- Carries circuit board, cable plug and cover above a gas controller's block. The plug is pushed on and pulled off by hand.
- Datum: x from the outlet face, y up from the base, z from the back.
- The block's top is at y = 29 mm, 107 x 28 mm, with M3 threads at x = 8.7 and 98.3, z = 9 and 19 mm. A valve body starts at x = 15 mm.
- The cover's inner faces: x = 1 and 106, y = 114, z = 27 mm. It is screwed on at the ends, at z = 14 mm: outlet y = 42 and 98, inlet y = 56 and, for the earth screw, 42.
- Board on 6 mm standoffs at (54.5, 58.5), (54.5, 105), (96, 58.5) and (85, 105).
- 15-pin D-sub at the inlet end, centre y = 84, z = 13.9 mm, posts 33.3 mm apart.
- The front stays open for service.
- IP40; 2,000 a year.

Board, plug and cover screws need faces in two directions, and the front must stay open. A back with two end walls gives that, from one blank of 1 mm stainless 304 with four bends.

The end walls stand 0.2 mm inside the cover, so it slides on but leaves no slit that a 1 mm probe can enter. They are 24.8 mm deep, which brings the plug's window and all cover screws into them. Below, each wall turns inward into a foot, 12 mm long and 19.5 mm wide, which lies on the block; the one at the outlet ends 1.8 mm before the valve body.

One-millimetre sheet is too thin to tap well, so 4.2 mm holes take pressed-in nuts and standoffs. The plug's window leaves 0.4 mm round its shell. Slots 0.8 mm wide relieve the ends of the wall bends, so the sheet doesn't tear there.

The part in FreeCAD (millimetres):

```python
"""Chassis."""

import math

import FreeCAD as App
import Part
from FreeCAD import Vector

LENGTH = 107
WIDTH = 28
HEIGHT = 115
BLOCK_H = 29
MID = WIDTH / 2
M3_CLEAR = 3.4
PCB_T = 1.6
PCB_HOLE = 3.2
SHEET_T = 1
CHASSIS_R, RELIEF, WALL_H, WALL_L, PLAY = 1, (2.8, 0.8), 24.8, 77, 0.2
BEND = CHASSIS_R + SHEET_T
WALL_X = SHEET_T + PLAY
SIDES_TOP = HEIGHT - 1.3
WALL_Y = BLOCK_H + BEND + WALL_L / 2
BACK_Y = BLOCK_H + 0.3
FOOT_L = 12
FOOT_W = 19.5
FOOT_PITCH = 10
FOOT_SCREWS = [(x, y) for x in (WALL_X + 7.5, LENGTH - WALL_X - 7.5) for y in (-FOOT_PITCH / 2, FOOT_PITCH / 2)]
OUTLET_SCREWS, EARTH_Y, INLET_SCREW_Y, CLINCH_D = (42, 98), 42, 56, 4.2
STANDOFF_H = 6
STANDOFFS = [(54.5, 58.5), (54.5, 105), (96, 58.5), (85, 105)]
BOARD_TOP = STANDOFF_H + PCB_T
PLUG_X = LENGTH - WALL_X - SHEET_T
PLUG_Y = 84
PLUG_AXIS = 6.3
POST_PITCH = 33.3
PLUG_Z = BOARD_TOP + PLUG_AXIS
SHELL = (27, 9.2)
SHELL_PLAY = 0.4
POSTS = (-POST_PITCH / 2, POST_PITCH / 2)


def flange(width, height):
    """A bend from sheet on z = 0 into an upright leg, whose outer face is x = 0."""
    y = -width / 2
    k = math.sqrt(0.5)
    outer = Part.Arc(Vector(-BEND, y, 0),
                     Vector(-BEND + BEND * k, y, BEND - BEND * k),
                     Vector(0, y, BEND)).toShape()
    leg = Part.makePolygon([Vector(0, y, BEND), Vector(0, y, height),
                            Vector(-SHEET_T, y, height), Vector(-SHEET_T, y, BEND)])
    inner = Part.Arc(Vector(-SHEET_T, y, BEND),
                     Vector(-BEND + CHASSIS_R * k, y, BEND - CHASSIS_R * k),
                     Vector(-BEND, y, SHEET_T)).toShape()
    end = Part.makeLine(Vector(-BEND, y, SHEET_T), Vector(-BEND, y, 0))
    profile = Part.Wire([outer] + leg.Edges + [inner, end])
    solid = Part.Face(profile).extrude(Vector(0, width, 0))
    corners = [e for e in solid.Edges
               if e.BoundBox.ZMin > height - 0.01 and e.BoundBox.XLength > SHEET_T / 2]
    return solid.makeFillet(CHASSIS_R, corners)


def d_shape(grow):
    """The outline of the plug's shell, wide side to the front (+z), as deep as the sheet."""
    height = SHELL[1] + 2 * grow
    top = (SHELL[0] + 2.4 * grow) / 2
    bottom = top - height / math.tan(math.radians(80))
    outline = Part.makePolygon([Vector(0, -bottom, -height / 2), Vector(0, bottom, -height / 2),
                                Vector(0, top, height / 2), Vector(0, -top, height / 2),
                                Vector(0, -bottom, -height / 2)])
    solid = Part.Face(outline).extrude(Vector(SHEET_T, 0, 0))
    corners = [e for e in solid.Edges if e.BoundBox.XLength > SHEET_T / 2]
    return solid.makeFillet(2.6 + grow, corners)


# Left half of the sheet, with a round-ended relief at each end of the wall's bend
low, high = WALL_Y - WALL_L / 2, WALL_Y + WALL_L / 2
relief_r = RELIEF[1] / 2
relief_x = WALL_X + RELIEF[0]
arc_x = relief_x - relief_r
edges = Part.makePolygon([Vector(LENGTH / 2, SIDES_TOP, 0), Vector(LENGTH / 2, BACK_Y, 0),
                          Vector(WALL_X, BACK_Y, 0), Vector(WALL_X, low - RELIEF[1], 0),
                          Vector(arc_x, low - RELIEF[1], 0)]).Edges
edges.append(Part.Arc(Vector(arc_x, low - RELIEF[1], 0), Vector(relief_x, low - relief_r, 0),
                      Vector(arc_x, low, 0)).toShape())
edges += Part.makePolygon([Vector(arc_x, low, 0), Vector(WALL_X + BEND, low, 0),
                           Vector(WALL_X + BEND, high, 0), Vector(arc_x, high, 0)]).Edges
edges.append(Part.Arc(Vector(arc_x, high, 0), Vector(relief_x, high + relief_r, 0),
                      Vector(arc_x, high + RELIEF[1], 0)).toShape())
edges += Part.makePolygon([Vector(arc_x, high + RELIEF[1], 0), Vector(WALL_X, high + RELIEF[1], 0),
                           Vector(WALL_X, SIDES_TOP, 0), Vector(LENGTH / 2, SIDES_TOP, 0)]).Edges
sheet = Part.Face(Part.Wire(edges)).extrude(Vector(0, 0, SHEET_T))

wall_place = App.Placement(Vector(WALL_X, WALL_Y, 0), App.Rotation(Vector(0, 0, 1), 180))
wall = flange(WALL_L, WALL_H).transformed(wall_place.toMatrix())

# The foot's leg runs along x, its outer face is y = BLOCK_H
foot_place = App.Placement(Vector(WALL_X, BLOCK_H, MID),
                           App.Rotation(Vector(0, -1, 0), Vector(0, 0, -1), Vector(1, 0, 0), "ZXY"))
foot = flange(FOOT_W, FOOT_L).transformed(foot_place.toMatrix())

half = sheet.multiFuse([wall, foot]).removeSplitter()
chassis = half.fuse(half.mirror(Vector(LENGTH / 2, 0, 0), Vector(1, 0, 0))).removeSplitter()

cuts = [Part.makeCylinder(CLINCH_D / 2, SHEET_T, Vector(x, y, 0)) for x, y in STANDOFFS]
cuts += [Part.makeCylinder(M3_CLEAR / 2, SHEET_T, Vector(x, BLOCK_H, MID + y), Vector(0, 1, 0))
         for x, y in FOOT_SCREWS]
for x, places, d in (
        (WALL_X, [(y, MID) for y in OUTLET_SCREWS], CLINCH_D),
        (PLUG_X, [(EARTH_Y, MID), (INLET_SCREW_Y, MID)], CLINCH_D),
        (PLUG_X, [(PLUG_Y + y, PLUG_Z) for y in POSTS], PCB_HOLE)):
    cuts += [Part.makeCylinder(d / 2, SHEET_T, Vector(x, y, z), Vector(1, 0, 0)) for y, z in places]
cuts.append(d_shape(SHELL_PLAY).translated(Vector(PLUG_X, PLUG_Y, PLUG_Z)))

result = chassis.cut(cuts)
Part.show(result)
```
